- Job: hollow motor shaft of a robot joint. It drives a strain wave gear and carries the joint's lock.
- Positions in mm behind the gear cam's seating face:
  - cam: 29 mm bore over the first 2 mm; three M3 screws on a 23 mm circle
  - lip seal for a 29 mm track: 3.5 to 7.5
  - ball bearings 30 × 42 × 7: 8 to 15 and 45.5 to 52.5, the front one fitted from the cam's end
  - motor rotor, 40 mm bore: 19.5 to 41.5
  - lock pack, pressed together by 120 N: 55.9 to 62.8; its washers have a 28.2 mm bore with flats 26.6 apart
  - encoder ring, 28 mm bore: 64.5 to 66.5, against the shaft's end
  - bearing 15 × 24 × 5 inside the tail: 61.5 to 66.5
- A 15 mm tube passes through and turns only with the slow output.
- Load: 1.3 N m, 1.9 when the lock slips; 3,000 rpm.
- Weight counts: the joint is carried by others.
- Quantity: 6,000 a year.

Two bearings, a seal and a gear cam must run true on one axis, so the shaft is turned from tempered 42CrMo4 and its journals are ground. This steel also lets the seal's track be hardened.

The track is 29 mm and the journals 30.012 mm. The front bearing therefore passes the track without touching it and then presses on. The rotor's seat is 39.94 mm, which leaves a film for adhesive.

The bore is 17 mm in front, 1 mm clear of the tube all round, and 22 mm behind. Under the rotor it opens into a chamber 31 mm across and 15.5 mm long. That saves about 45 g and still leaves 4.5 mm of wall.

Two flats, 26.4 mm apart, drive the lock's washers, and a circlip in a 26.6 mm groove holds the pack. At the flats only 1.2 mm of wall is left around the inner bearing. Nothing is pressed there: bearing and encoder ring are bonded.

The model, in build123d:

```python
"""Large rotor shaft. Z points to the gear: the cam's seating face lies at z = 1.5, and the tail ends at z = -65."""

from collections import namedtuple
from functools import cache
from math import cos, dist, radians, sin, tan
from types import SimpleNamespace
from build123d import *

PITCH = {2: 0.4, 2.5: 0.45, 3: 0.5, 4: 0.7, 5: 0.8, 6: 1, 8: 1, 12: 1, 20: 1}  # from 8 up, fine threads
BOND = 0.06  # play of a glued seat
RETAINED = 0.025  # play of a ring that retaining compound holds
GRIP = 0.012  # interference of a pressed bearing ring
EDGE = 0.4  # lead-in chamfers
GEAR_SEAT = -1
FRONT_BEARING_Z, BEARING_W = -13.5, 7
BEARING_LAND = 0.9
SHIM_T = 0.5
SHIM_W = 3.5
PILOT_DEPTH = 2.5
BARREL_WALL = 2.5
STANDOFF = 16
STAR_T = 2
STAR_TOOTH = 2
STAR_SPRING = 1.5
LINING_T = 0.5
CLUTCH_T = 0.8
PIN_AXIS = 5.5
SHAFT_END = 11.5
ODD_HOLES = (316, 104, 224)


def drive_sizes(**sizes):
    d = SimpleNamespace(**sizes)
    d.gear_top = GEAR_SEAT + d.gear_w
    d.cup_end = d.gear_top + d.cup_l
    d.cross_z = round(d.cup_end + 3)
    d.cross_top = d.cross_z + d.cross[2]
    d.ring_z = d.cross_top + d.clamp_t - 0.5
    d.rim_z = d.ring_z + 1.5
    d.ring_top = d.rim_z + d.rim_w
    d.ring_floor = d.ring_top - 4.5
    d.rim_screws = d.ring_top - d.rim_w / 2
    d.stack_top = FRONT_BEARING_Z - 1.5 - d.end_turns
    d.stack_z = d.stack_top - d.stack
    d.shield_z = d.stack_z - d.end_turns - 1
    d.shim_z = d.shield_z - BEARING_W - SHIM_T
    d.shim_bore = d.journal[1] - 2 * SHIM_W
    d.bearing_spring = (d.journal[1] - 7.6, d.journal[1] - 2 * BEARING_LAND - 0.4)  # bore and outside
    d.back = d.shield_z - 9.5
    d.board_z = d.back - STANDOFF
    d.barrel_r = d.motor_d / 2 + BARREL_WALL
    d.lock_r = d.star_r + 0.3
    d.lock_z = d.back - PIN_AXIS
    d.star_top = d.lock_z + STAR_T / 2
    d.clutch_top = d.star_top + LINING_T + 2 * CLUTCH_T + STAR_SPRING
    d.clutch_d = 2 * (d.star_r - STAR_TOOTH) - 0.2
    d.flat = d.clip[0] / 2 - 0.1
    d.clip_z = d.star_top - STAR_T - LINING_T - CLUTCH_T - d.clip[1]  # the groove's loaded flank
    d.clip_groove = (d.clip[0] / 2, d.clip_z + d.clip[1] + 0.1, d.clip_z)
    d.chambers = [(d.shaft_chamber / 2, d.stack_z + 3, d.stack_top + 0.5)] if d.shaft_chamber else []  # lightens the shaft under the rotor: radius and flanks
    d.dowel = d.screw + 1
    d.pin_depth = d.screw + 1.5
    return d


LARGE = drive_sizes(
    name="Large", ratio=120, torque=87, peak=108, speed=150, screw=4,
    gear_d=85, gear_w=10, gear_circle=74, gear_screws=8, gear_screw_l=35, pitch_d=63.5, cup_l=21.8, cup_boss=(20, 40, 5), cup_circle=30, cup_screw=6, cup_screw_l=14,
    cross=(50, 80, 13), housing_d=96, waist_d=82, flange_d=94, clamp_t=3.5, clamp_circle=87, clamp_screw=3,
    ring_d=80, rim_w=10.5, ring_circle=40, ring_screw_l=20, window=(25.5, 32.5), spoke=3.5,
    motor_d=70, stack=18, end_turns=5, air_gap_d=51, rotor_bore=40, journal=(30, 42), seal_track=29, seal_d=38, shaft_bore=(17, 22), cam_circle=23, cam_screw=3, cam_screw_l=12,
    pins=4, pin_l=(10, 16), pin_angles=(75, 45), pin_circle=42, star_force=120, preload=150, hub_shoulder=4.5, lock_angle=90, lock_plug=(26, 40), odd_holes=(64, 196, 316),
    tube=(12, 15), tube_bearing=(24, 5), star_bore=28, star_r=19.6, clip=(26.6, 1.5, 3.2, 4.7, 4.2), board_d=62, standoff_r=26.5, lead_r=27,
    cup_room=1.5, gear_screw_seat=(3.3, 5.9), shaft_chamber=31, web_channel=(28.5, 10))
SMALL = drive_sizes(
    name="Small", ratio=80, torque=12, peak=36, speed=301, screw=3,
    gear_d=60, gear_w=6.5, gear_circle=54, gear_screws=6, gear_screw_l=30, pitch_d=43.2, cup_l=21.5, cup_boss=(13, 27, 4), cup_circle=20, cup_screw=4, cup_screw_l=10,
    cross=(40, 65, 10), housing_d=78, waist_d=62, flange_d=66, clamp_t=3, clamp_circle=70.6, clamp_screw=2.5,
    ring_d=60, rim_w=9, ring_circle=30, ring_screw_l=16, window=(19.5, 24.5), spoke=2.5,
    motor_d=50, stack=8, end_turns=4, air_gap_d=35, rotor_bore=26, journal=(20, 32), seal_track=19, seal_d=27, shaft_bore=(11.2, 13), cam_circle=15.2, cam_screw=2, cam_screw_l=8,
    pins=2, pin_l=(8, 12), pin_angles=(15, 60), pin_circle=30, star_force=40, preload=100, hub_shoulder=2.8, lock_angle=0, lock_plug=(23.5, 330), odd_holes=ODD_HOLES,
    tube=(8, 10), tube_bearing=(15, 4), star_bore=18, star_r=14.1, clip=(17, 1.2, 2.4, 3.9, 3.6), board_d=56, standoff_r=22.3, lead_r=22,
    cup_room=1.4, gear_screw_seat=(3.4, 6.4), shaft_chamber=None, web_channel=None)
SIZES = {"Large": LARGE, "Small": SMALL}


def polar(r, angle, z=0):
    return (r * cos(radians(angle)), r * sin(radians(angle)), z)


def spread(count, first=0):
    return [first + 360 * k / count for k in range(count)]


def broken(corners):
    """The corners of an outline; a third number is the chamfer at that corner."""
    points = []
    for k, (x, y, *size) in enumerate(corners):
        ends = (corners[k - 1][:2], corners[(k + 1) % len(corners)][:2])
        points += [(x + (u - x) * size[0] / dist((x, y), (u, v)), y + (v - y) * size[0] / dist((x, y), (u, v))) for u, v in ends] if size else [(x, y)]
    return points


def outline(corners, plane=Plane.XY):
    return plane * Face(Wire.make_polygon(broken(corners)))


def half_section(corners):
    """The half section (radius, height) of a round piece."""
    return outline(corners, Plane.XZ)


def round_body(corners):
    return Solid.revolve(half_section(corners), 360, Axis.Z)


def ring_section(bore, outside, z0, z1, edge=0):
    size = (edge,) if edge else ()
    return [(bore / 2, z0, *size), (outside / 2, z0, *size), (outside / 2, z1, *size), (bore / 2, z1, *size)]


Holes = namedtuple("Holes", "places d depth tap thread sink recess ream", defaults=(0, 0, 0, None, False))


def tapped(places, m, thread, through=False):
    return Holes(places, round(m - PITCH[m], 2), thread + (2.5 if through else 2) * PITCH[m], m, thread + through * 2.1 * PITCH[m])


def circle_of(r, angles, z, up=1):
    return [Pos(polar(r, a, z)) * Rot(X=90 - 90 * up) for a in angles]


def drilled(*groups):
    """What the drills, taps and countersinks take out."""
    solids = []
    for h in groups:
        r = (h.tap or h.d) / 2
        corners = [(0, -h.depth - 0.3 * h.d), (h.d / 2, -h.depth), *([(h.d / 2, -h.thread), (r, -h.thread)] if h.tap else [])]
        if h.sink and h.recess:
            corners += [(r, r - h.sink / 2), (h.recess[0] / 2, (h.recess[0] - h.sink) / 2), (h.recess[0] / 2, 6)]
        elif h.sink:
            corners += [(r, r - h.sink / 2), (h.sink / 2, 0), (h.sink / 2, 0.3)]
        elif h.recess:
            corners += [(r, -h.recess[1]), (h.recess[0] / 2, -h.recess[1]), (h.recess[0] / 2, 0.3)]
        else:
            corners += [(r, 0.3)]
        solids += [place * Rot(Z=115 if h.sink and h.recess else 25) * round_body([*corners, (0, corners[-1][1])]) for place in h.places]
    return solids


def rotor_shaft_section(d, stock=0):
    """The seal's track is 1 mm smaller in diameter than the journal, so that the front bearing passes over it clear. Nothing is pressed into or onto the thin tail."""
    journal, track, seat, tail = (d.journal[0] + GRIP) / 2 + stock, d.seal_track / 2 + stock, (d.rotor_bore - BOND) / 2, (d.star_bore - RETAINED) / 2 + stock
    nose, end, collar, (groove, near, far) = GEAR_SEAT + PILOT_DEPTH, d.back - SHAFT_END, d.journal[0] / 2 + 1.5, d.clip_groove
    front, rear, bearing = (bore / 2 for bore in (*d.shaft_bore, d.tube_bearing[0] + RETAINED))
    return [(front, nose, 0.3), (track, nose, EDGE), (track, FRONT_BEARING_Z + BEARING_W), (journal, FRONT_BEARING_Z + BEARING_W, 0.3), (journal, FRONT_BEARING_Z), (collar, FRONT_BEARING_Z),
            (collar, d.stack_top + 3.5), (seat + 1, d.stack_top + 3.5), (seat + 1, d.stack_top + 2),
            (seat, d.stack_top + 2), (seat, d.stack_z, EDGE), (collar, d.stack_z), (collar, d.shield_z), (journal, d.shield_z), (journal, d.clutch_top, 0.2),
            (tail, d.clutch_top), (tail, near), (groove, near), (groove, far), (tail, far), (tail, end, 0.3),
            (bearing, end, 0.3), (bearing, end + d.tube_bearing[1]), (rear, end + d.tube_bearing[1]), (rear, -12), (front, -12 + (rear - front) / tan(radians(70)))]


def cam_screws(d, z):
    return circle_of(d.cam_circle / 2, spread(3), z)


def rotor_shaft_holes(d):
    return [tapped(cam_screws(d, GEAR_SEAT + PILOT_DEPTH), d.cam_screw, 6)]


@cache
def make_rotor_shaft(size):
    d = SIZES[size]
    with BuildPart() as shaft:
        revolve(half_section(rotor_shaft_section(d)))
        for r, z0, z1 in d.chambers:
            revolve(half_section(ring_section(d.shaft_bore[0], 2 * r, z0, z1)), mode=Mode.SUBTRACT)
        with Locations((0, 0, d.clutch_top)), PolarLocations(d.flat, 2):
            Box(3, d.star_bore, SHAFT_END, align=(Align.MIN, Align.CENTER, Align.MAX), mode=Mode.SUBTRACT)
        add(drilled(*rotor_shaft_holes(d)), mode=Mode.SUBTRACT)
    return shaft.part


result = make_rotor_shaft('Large')
```
